Straps that steady a patient's head hook onto a ring above the face rest. Four posts of 10 mm diameter carry it, all ending at the same height, with M4 threads in their tops. They stand 137 mm from the centre, at −18°, 42°, 138° and 198°, where −90° points to the patient's neck. The neck's side must stay open so that the head can come in, and the surgeon's tool works inside the ring, so it should take little room. Straps may be hooked anywhere round the head, and one can pull with 50 N. It is disinfected after every patient. We make 50 chairs a year.

The ring is wiped daily and must stay slim, so I cut it by laser from 4 mm stainless 304, which needs no paint to chip off. It is 286 mm outside and 264 mm inside, 11 mm wide, just enough round the 4.5 mm screw holes on the posts. A sector of about 99° is left out at the neck.

Twenty half-round notches of 3 mm radius, one every 12°, hold a strap where it is wanted. They are on the outer edge, away from the tool, and fall between the screw holes.

The longest span, between the posts at 42° and 138°, is 204 mm. A strap of 50 N at its middle makes 50 × 204 / 4 = 2,550 N mm. At a notch 8 mm of width is left, and 8 × 4² / 6 = 21 mm³ gives 120 MPa, which 304 carries. Tumbling takes the sharpness off the edges, but not the corners of the two ends. These stand only 205 mm apart where the head comes in, and square ones could scratch or jab the patient, so all four are rounded to 5 mm in the laser's outline.

The part in build123d (millimetres):

```python
"""Strap ring."""

import math
from functools import cache
from build123d import *

CUT = Mode.SUBTRACT
CLEAR = {2: 2.4, 2.5: 2.9, 3: 3.4, 4: 4.5, 5: 5.5, 6: 6.6, 8: 9, 10: 11, 12: 13.5, 16: 17.5}


def sin(degrees):
    return math.sin(math.radians(degrees))


def cos(degrees):
    return math.cos(math.radians(degrees))


def bolt_circle(across, count, z=0, start=0):
    return [Pos(across / 2 * cos(start + 360 * k / count), across / 2 * sin(start + 360 * k / count), z) for k in range(count)]


def outline(points):
    """A face within the points; a third number rounds that corner."""
    with BuildSketch(mode=Mode.PRIVATE) as sketch:
        with BuildLine():
            Polyline([p[:2] for p in points], close=True)
        make_face()
        for x, y, radius in [p for p in points if len(p) > 2]:
            fillet(sketch.vertices().sort_by_distance((x, y, 0))[0], radius)
    face = sketch.sketch.face()
    return face if face.normal_at().Z > 0 else -face


def prism(face, plane, start, end):
    """The face, drawn on the plane, from start to end along the plane's normal."""
    return Solid.extrude(plane.offset(start) * face, plane.z_dir * (end - start))


def rod(d, start, end, at=Location()):
    return at * Solid.make_cylinder(d / 2, abs(end - start), Plane.XY.offset(min(start, end)))


def drill(places, d, depth):
    """Holes that start at the places and run down their z."""
    add([rod(d, -depth, 0, at) for at in places], mode=CUT)


def flat_piece(face, thick, *holes):
    """A plate on z = 0; holes: (places, diameter)."""
    with BuildPart() as plate:
        add(prism(face, Plane.XY, 0, thick))
        for places, d in holes:
            drill([Pos(at.position.X, at.position.Y, thick) for at in places], d, thick)
    return plate.part


def disc(d, x=0, y=0):
    return Pos(x, y) * Face(Wire.make_circle(d / 2))


def pierced(face, *windows):
    return face.cut(*windows).faces()[0]


STRAP_POSTS = [Rot(0, 0, 90 + turn) * Pos(137, 0) for turn in (-108, -48, 48, 108)]
STRAP_RING, STRAP_END = (264, 286), 5  # the second: radius of the corners at the ring's ends, which the patient's head passes


@cache
def make_strap_ring():
    notches = [at * disc(6) for at in bolt_circle(STRAP_RING[1], 30, start=0) if at.position.Y > -60 and min((at.position - post.position).length for post in STRAP_POSTS) > 11]
    with BuildPart() as ring:
        add(flat_piece(pierced(disc(STRAP_RING[1]), disc(STRAP_RING[0]), outline([(0, 0), (200, -170), (-200, -170)]), *notches), 4, (STRAP_POSTS, CLEAR[4])))
        fillet(ring.edges().filter_by(Axis.Z).sort_by(Axis.Y)[:4], STRAP_END)
    return ring.part


result = make_strap_ring()
```
